Swivel pin for a mower's tail castor, which also tells the mower that it has been lifted: the castor then has to drop 5 mm by its own weight.

Heights are from the ground. The castor's nylon fork holds the pin between 74.5 and 92 mm. Above it two plastic bushes of 8 mm bore, which swell a little when damp, stand from 92 to 102 and from 118 to 128. A round magnet, 5 mm across and 2 high, rides on the pin's upper end under a sensor board at 142. A rubber cap leaves room up to 139.

The wheel trails the pin by 22 mm and may carry the whole mower, 87 N, when it is put down on one corner. Splash water reaches the lower end. Make it for 80,000 a year.

It must turn, fall freely and not bend. 87 N at 22 mm is 1.9 N m; on a 7.7 mm pin that is 43 MPa, far below what mild steel takes. The diameter leaves 0.3 mm in the bushes, so a swollen bush still lets the castor drop.

A 12 mm head under the fork holds the pin in the nylon. A clip in a groove at 133 keeps the castor from falling out: it stands 5 mm over the upper bush, which is the drop asked for. The groove is only 6 mm thick, but no bending reaches it there.

The pin ends at 138 with a pocket for the magnet, 4 mm under the board. Lifting makes that 9.

Head and pocket form in one blow from wire, with no chips, and the groove is rolled. Zinc plating follows.

CAD program (build123d, mm):

```python
"""Castor stem."""

import math
from functools import cache
from build123d import *

STEM_D = 7.7
STEM_TIP = 7.4
FORK_CROWN = 78
STEM_TOP = 138
CASTOR_DROP = 5
CASTOR_SEAT = (93, 127)
STEM_CLIP = (6, 12, 0.7)


def outline(corners, radius=0.0, grow=0.0, z=0.0):
    """An anticlockwise polygon with round corners, grown all round; a corner may bring its own radius."""
    points, bends = [Vector(c[0], c[1], z) for c in corners], []
    for k, p in enumerate(points):
        a, b = (p - points[k - 1]).normalized(), (points[(k + 1) % len(points)] - p).normalized()
        turn = math.atan2(a.cross(b).Z, a.dot(b))
        out = Vector(a.Y + b.Y, -a.X - b.X).normalized()
        p += out * (grow / math.cos(turn / 2))
        r = corners[k][2] if len(corners[k]) > 2 else radius
        r = r and max(r + grow * math.copysign(1, turn), 0.3)
        leg = r * abs(math.tan(turn / 2))
        bends.append((p - a * leg, p - out * math.copysign(r / math.cos(turn / 2) - r, turn), p + b * leg))
    edges = []
    for k, (start, middle, end) in enumerate(bends):
        edges.append(Edge.make_line(bends[k - 1][2], start))
        if (end - start).length > 1e-6:
            edges.append(Edge.make_three_point_arc(start, middle, end))
    return Wire(edges)


def turned(profile, at=(0, 0)):
    """A profile of (radius, z) turned about an upright axis; a corner may bring its own fillet."""
    face = Face(Plane((at[0], at[1], 0), x_dir=(1, 0, 0), z_dir=(0, -1, 0)) * outline(profile) if any(p[2:] for p in profile)
                else Wire.make_polygon([(at[0] + r, at[1], z) for r, z in profile]))
    return Solid.revolve(face, 360, Axis((at[0], at[1], 0), (0, 0, 1)))


def grooved(profile, groove):
    """A headed pin with the groove for an E-clip, DIN 6799."""
    d, z0, z1 = groove
    with BuildPart() as pin:
        add(turned(profile))
        add(turned([(d / 2, z0), (d, z0), (d, z1), (d / 2, z1)]), mode=Mode.SUBTRACT)
    return pin.part


def stem_profile():
    r, seat, groove = STEM_D / 2, FORK_CROWN - 3.5, CASTOR_SEAT[1] + 1 + CASTOR_DROP
    tip = STEM_TIP / 2
    return ([(0, seat - 2.5), (5.6, seat - 2.5), (6, seat - 2), (6, seat), (r, seat), (r, groove - 1.5), (tip, groove - 1), (tip, STEM_TOP - 0.3), (tip - 0.3, STEM_TOP), (2.55, STEM_TOP),
             (2.55, STEM_TOP - 2), (0, STEM_TOP - 2)], (STEM_CLIP[0], groove, groove + STEM_CLIP[2] + 0.05))


@cache
def make_castor_stem():
    return grooved(*stem_profile())


result = make_castor_stem()
```
